- Holds the last gears of a robot wrist and the bearing on which the wrist tilts. Datum: where the tilt axis (z) meets the forearm's axis (x).
- Forearm, with a motor plate between: face at x = −194, four M8 screws at y = ±60, z = −36 and y = ±59, z = −140. Two 5 mm dowels at y = −30, z = −36 and y = −43, z = −142 locate it, and an M6 screw at y = 0, z = −35 holds the plate.
- Tilt bearing: crossed roller, 70 x 100 x 13 mm, from z = −87 to −74, held from below by a 122 mm retaining ring with twelve M4 screws on a 110 mm circle. A 75 x 90 x 8 mm shaft seal sits above the bearing. A 138 mm hub turns above z = −64.
- Ring gears up to 112 mm across turn below the bearing, down to about z = −148.
- Two pinion shafts along x, at y = −25, z = −112 and y = 20, z = −118. Each has two 17 x 40 x 12 mm bearings between 68 and 162 mm from the tilt axis, and a 42 mm wheel behind them. One cap holds the bearings of both, on M6 screws at y = −52, z = −110; y = 47, z = −112; y = 0, z = −95 and y = −5, z = −131. The motors' 22 mm pinions mesh with the wheels from y = −32, z = −82.8 and y = 32, z = −90.5.
- Tilt torque 200 N m at peak, on a ring gear of 100 mm mean diameter.
- Oil inside, dust outside. 3,000 a year.

Gear position decides everything in this part. The teeth push with 200 / 0.05 = 4 kN round the ring at peak. The tilt pinion is a single thread of 5.2 mm lead that turns 36 times to the ring's once, so before friction its thrust along the shaft is 2π x 200 / (36 x 0.0052) = 6.7 kN. The seats must stay put under that and stand square to each other. One A356 casting holds them all. It is sand cast with two cores, one for the round gear room and one for the shafts.

Each pinion's two bearings share one 40 mm bore, cut from the forearm face in a single pass, so they line up. The chamber for both wheels is milled from the same side. The gear room is bored to 124 mm from below, which just passes the retaining ring, and the tilt bearing's seat follows from that side too. The bearing stands 0.15 mm proud, so its retainer clamps it. A seal seat lies beyond it.

A round body of 150 mm encloses the gears, and a lid closes it from below. The forearm screws pass through a 12 mm flange with milled seats for their heads. Three set-ups and paint finish it.

CAD program (CadQuery, mm):

```python
"""Wrist housing. Here x counts from a point on the forearm's axis 835 mm behind the tilt axis; y and z are the brief's.
J5 is the tilt axis, J6 the tool flange's, and J4 the forearm's own."""

import math
import cadquery as cq

FOREARM_LENGTH = 835
DRAFT = 1.5
STOCK = 3
LEAD = 0.5
PRELOAD = 0.15
PITCH = {4: 0.7, 6: 1}
CLEAR = {6: 6.6, 8: 9}
SHIM = 0.5
MARK = 3  # a witness hole of this size lines up with one on the hub when the tilt axis is at zero
SPUR = {"m": 1, "pinion": 20, "wheel": 40}
PINION_BEARING = (17, 40, 12)
HYPOID = {"J5": {"offset": 25, "mouth": 194, "shoulder": 68},
          "J6": {"offset": 20, "mouth": 194, "shoulder": 68}}
CHAMBER = 32
CAP = {"gap": 0.8, "rim": 23.5, "ear": 7.5, "wrist_screws": [(-52, -110), (47, -112), (0, -95), (-5, -131)]}
WRIST_BEARING = (70, 100, 13)
WRIST_SEAL = (75, 90, 8)
SEAL_LIP = 10  # a seal is pressed against a lip whose bore is so much smaller
RETAINER = {"t": 8, "bolts": (110, 12, 4), "screw": 16}


class FOREARM:
    far = -150
    top = -26
    joint = 641
    bolts = [(-60, -36), (60, -36), (-59, -140), (59, -140)]
    keep = (0, -35)
    dowels = [(-30, -36), (-43, -142)]


class HOUSING:
    flange = 653
    d = 150
    top = -64
    near = -50
    parting = -84
    bearing = -87
    cavity = 124
    core = (694, 746)
    lid_circle = 136
    recess = (660, 750, 36)
    pinion_z = {"J5": -112, "J6": -118}
    motor_y = 32


def polar(r, angle, at=(0, 0)):
    return at[0] + r * math.cos(math.radians(angle)), at[1] + r * math.sin(math.radians(angle))


def ring_of(circle, count, start=0, at=(0, 0)):
    return [polar(circle / 2, start + 360 * k / count, at) for k in range(count)]


def tan(angle):
    return math.tan(math.radians(angle))


CENTRES = SPUR["m"] * (SPUR["pinion"] + SPUR["wheel"]) / 2
J5_AT = (FOREARM_LENGTH, 0)
PINION_AT = {"J5": (-HYPOID["J5"]["offset"], HOUSING.pinion_z["J5"]), "J6": (HYPOID["J6"]["offset"], HOUSING.pinion_z["J6"])}
MOTOR_AT = {j: (side * HOUSING.motor_y, PINION_AT[j][1] + math.sqrt(CENTRES ** 2 - (HOUSING.motor_y - HYPOID[j]["offset"]) ** 2))
            for j, side in (("J5", -1), ("J6", 1))}


def spot(axis, level, at=(0, 0)):
    return {"X": (level, *at), "Y": (at[0], level, at[1]), "Z": (*at, level)}[axis[-1]]


def seat(face, at=(0, 0)):
    """The place at a spot of a face: Z out of the face."""
    normal = spot(face[0], -1 if face[0][0] == "-" else 1)
    return cq.Plane(origin=spot(*face, at), normal=normal).location


def rounded(corners):
    """The circles (u, v, radius) that round an outline's corners; hollow corners have a negative radius."""
    circles = []
    for before, (u, v, r), after in zip(corners[-1:] + corners, corners, corners[1:] + corners):
        a = cq.Vector(u - before[0], v - before[1], 0).normalized()
        b = cq.Vector(after[0] - u, after[1] - v, 0).normalized()
        r = math.copysign(r, a.cross(b).z)
        circles.append((u - (a.y + b.y) * r / (1 + a.dot(b)), v + (a.x + b.x) * r / (1 + a.dot(b)), r))
    return circles


def mirrored(half):
    return rounded(half + [(-u, v, r) for u, v, r in half[::-1]])


def oblong(u0, u1, v0, v1, r):
    return rounded([(u0, v0, r), (u1, v0, r), (u1, v1, r), (u0, v1, r)])


def disc(d, at=(0, 0)):
    return [(*at, d / 2)]


def arcs_round(circles, inset=0):
    """Start, middle and end of each arc of the outline that runs round the circles like a belt."""
    circles = [(u, v, r - inset) for u, v, r in circles]
    leave = [math.degrees(math.atan2(b[1] - a[1], b[0] - a[0]) - math.acos((a[2] - b[2]) / math.dist(a[:2], b[:2])))
             for a, b in zip(circles, circles[1:] + circles)]
    arcs = []
    for (u, v, r), start, end in zip(circles, leave[-1:] + leave, leave):
        turn = (end - start) % 360 if r > 0 else -((start - end) % 360)
        arcs.append([polar(r, start + turn * f, (u, v)) for f in (0, 0.5, 1)])
    return arcs


def section(axis, level, circles, inset=0):
    sketch = cq.Workplane({"X": "YZ", "Z": "XY"}[axis[-1]]).workplane(offset=level)
    if len(circles) == 1:
        u, v, r = circles[0]
        return sketch.moveTo(u, v).circle(r - inset)
    arcs = arcs_round(circles, inset)
    sketch = sketch.moveTo(*arcs[-1][2])
    for start, middle, end in arcs:
        sketch = sketch.lineTo(*start).threePointArc(middle, end)
    return sketch.close()


def lofted(axis, *rows):
    """A body through rows (level, circles, inset)."""
    return cq.Workplane(obj=cq.Solid.makeLoft([section(axis, *row).val() for row in rows], True))


def prism(axis, start, end, circles):
    return section(axis, start, circles).extrude(end - start)


def drafted(circles, low, parting, high, draft=DRAFT):
    """An outline drawn along Z to both sides of the parting, with draft."""
    return lofted("Z", *[(z, circles, abs(z - parting) * tan(draft)) for z in sorted({low, parting, high})])


def revolved(points):
    """A turned shape from points (radius, z)."""
    return cq.Workplane("XZ").polyline(points).close().revolve(360, (0, 0, 0), (0, 1, 0))


def placed(face, spots, points):
    """The same turned shape at each spot of a face."""
    shape = revolved(points).val()
    return cq.Workplane(obj=cq.Compound.makeCompound([shape.moved(seat(face, at)) for at in spots]))


def milled(face, circles, height=2 * STOCK + 2):
    """All that stands on a face inside an outline."""
    return prism(face[0], face[1], face[1] + (height if face[0][0] == "+" else -height), circles)


def bored(face, d, depth, at=(0, 0), lead=0):
    mouth = [(d / 2, -lead), (d / 2 + lead, 0)] if lead else [(d / 2, 0)]
    return placed(face, [at], [(0, -depth), (d / 2, -depth), *mouth, (0, 0)])


def drilled(face, spots, d, depth):
    return placed(face, spots, [(0, 0), (d / 2, 0), (d / 2, -depth), (0, -depth)])


def tapped(face, spots, m, depth):
    core, floor = round(m - PITCH[m] + 0.01, 1) / 2, -depth - 2 * PITCH[m]
    return placed(face, spots, [(0, 0.5), (m / 2, 0.5), (m / 2, -depth), (core, -depth), (core, floor), (0, floor - core * tan(31))])


def dowelled(face, spots, d, depth):
    """A blind reamed hole over its drilled pilot."""
    r = d / 2 - 0.1
    return placed(face, spots, [(0, 0), (d / 2, 0), (d / 2, -depth), (r, -depth), (r, -depth - 1), (0, -depth - 1 - r * tan(31))])


def zero_mark(face, at):
    return placed(face, [at], [(0, 1), (MARK / 2, 1), (MARK / 2, -MARK), (0, -MARK - MARK / 2 * tan(31))])


def main_bearing_seat(body, face, at, ring, seal):
    """Seats for a crossed roller bearing, which stands proud so that its retainer shuts the split ring, and for the seal beyond it."""
    ring_end = face[1] + ring[2] - PRELOAD
    circle, count, m = RETAINER["bolts"]
    return (
        body.cut(bored(face, ring[1], ring_end - face[1], at, lead=1))
        .cut(bored((face[0], ring_end), seal[1], seal[2] + 0.5, at, lead=LEAD))
        .cut(tapped(face, ring_of(circle, count, 0, at), m, RETAINER["screw"] - RETAINER["t"] + m + 1))
    )


def pinion_bores(body, face):
    """The spur chamber, and in its floor the seats of the hypoid pinions' bearings and the screws of their cap."""
    depth = CHAMBER + CAP["gap"]
    floor = (face[0], face[1] + depth)
    screws = CAP["wrist_screws"]
    chamber = [(*screws[0], CAP["ear"]), (*PINION_AT["J5"], CAP["rim"]), (*PINION_AT["J6"], CAP["rim"]),
               (*screws[1], CAP["ear"]), (*MOTOR_AT["J6"], 13), (*MOTOR_AT["J5"], 13)]
    body = body.cut(milled(floor, [(u, v, r + 1) for u, v, r in chamber], depth))
    for joint, h in HYPOID.items():
        at = PINION_AT[joint]
        body = body.cut(drilled(floor, [at], PINION_BEARING[1] - 5, h["mouth"] - depth - 44))
        body = body.cut(bored(floor, PINION_BEARING[1], h["mouth"] - depth - h["shoulder"] + SHIM, at, lead=1))
    return body.cut(tapped(floor, screws, 6, 14))


def joint_outline(parting):
    """The flange between forearm and wrist housing, widest at the parting."""
    f = FOREARM
    return mirrored([(71.5 - abs(z - parting) * tan(DRAFT), z, r) for z, r in ((f.far, 11), (parting, 20), (f.top, 8))])


def housing_section(near):
    f = FOREARM
    half = [(36, f.far, 10), (69.5, f.far + 34, 10), (70.5, HOUSING.parting, 12), (70.3, HOUSING.parting + 6.5, 8), (52, near, 10)]
    return mirrored(half)


def recess_shape():
    x0, x1, half = HOUSING.recess
    return drafted(oblong(x0 - HOUSING.flange + 2, x1 - HOUSING.flange + 2, -half - 2, half + 2, 7), -4, 2, 2, draft=30)


def wrist_housing_skin():
    f, h = FOREARM, HOUSING
    slope_end = FOREARM_LENGTH - h.d / 2
    slope = math.degrees(math.atan2(h.near - h.top + 1, slope_end - h.flange + 2))
    return (
        prism("X", f.joint - 6, h.flange + 6, joint_outline(h.parting))
        .intersect(drafted(oblong(f.joint - 5, h.flange + 3, -90, 90, 4), -150, h.parting, -20))
        .union(lofted("X", (h.flange - 2, housing_section(h.near)), (slope_end, housing_section(h.top - 1)), (FOREARM_LENGTH, housing_section(h.top - 1))))
        .union(drafted(disc(h.d + 2, J5_AT), f.far - 1 - STOCK, h.parting, h.top + STOCK))
        .cut(recess_shape().rotate((0, 0, 0), (0, 1, 0), slope).translate((h.flange - 2, 0, h.near)))
    )


def wrist_housing_rooms():
    f, h = FOREARM, HOUSING
    gears = prism("Z", f.far - 1 - STOCK, h.bearing - STOCK, disc(h.cavity - 2 * STOCK, J5_AT)).union(
        prism("Z", h.bearing - STOCK, h.top + STOCK, disc(WRIST_SEAL[1] - SEAL_LIP - 2 * STOCK, J5_AT)))
    shafts = lofted("X", (h.core[0], housing_section(h.near - 10), 7), (h.core[1], housing_section(h.top - 4), 7))
    shafts = shafts.union(prism("X", f.joint - 6, h.core[0] + 1, oblong(-20, 20, -87, -69, 8)))
    for joint in h.pinion_z:  # cones lead the front bearings into their seats
        shafts = shafts.union(lofted("X", (h.core[1], disc(PINION_BEARING[1] + 4, PINION_AT[joint])), (h.core[1] + 8, disc(PINION_BEARING[1] - 5, PINION_AT[joint]))))
    return gears, shafts


def make_wrist_housing():
    f, h = FOREARM, HOUSING
    joint, back = ("-X", f.joint), ("-Z", f.far - 1)
    gears, shafts = wrist_housing_rooms()
    housing = wrist_housing_skin().cut(gears).cut(shafts)

    # lid face, gear room and the tilt axis's bearing
    housing = housing.cut(milled(back, disc(h.d + 8, J5_AT), STOCK + 1))
    housing = housing.cut(bored(back, h.cavity, h.bearing + PRELOAD - back[1], J5_AT))
    housing = main_bearing_seat(housing, ("-Z", h.bearing + PRELOAD), J5_AT, WRIST_BEARING, WRIST_SEAL)
    housing = housing.cut(tapped(back, ring_of(h.lid_circle, 8, 22.5, J5_AT), 4, 10))

    # hub face and seal lip
    housing = housing.cut(milled(("+Z", h.top), disc(h.d + 3, J5_AT), STOCK + 1))
    housing = housing.cut(bored(("+Z", h.top), WRIST_SEAL[1] - SEAL_LIP, STOCK, J5_AT))

    # joint face
    housing = housing.cut(milled(joint, oblong(-90, 90, -160, -8, 26)))
    housing = pinion_bores(housing, joint)
    housing = housing.cut(drilled(joint, f.bolts, CLEAR[8], 16))
    housing = housing.cut(drilled(joint, [f.keep], CLEAR[6], 16))
    housing = housing.cut(dowelled(joint, f.dowels, 5, 8))

    # bolt seats
    housing = housing.cut(milled(("+Z", f.bolts[0][1] - 8.5), oblong(h.flange, h.flange + 22, -90, 90, 10), 20))
    for y, z in f.bolts[2:]:
        sides = sorted(math.copysign(edge, y) for edge in (45.5, 90))
        housing = housing.cut(milled(("-Z", z + 8.5), oblong(h.flange, h.flange + 12, *sides, 5), 20))

    return housing.cut(zero_mark(("+Y", h.d / 2 + 0.5), (FOREARM_LENGTH, h.top - 4)))


result = make_wrist_housing()
```
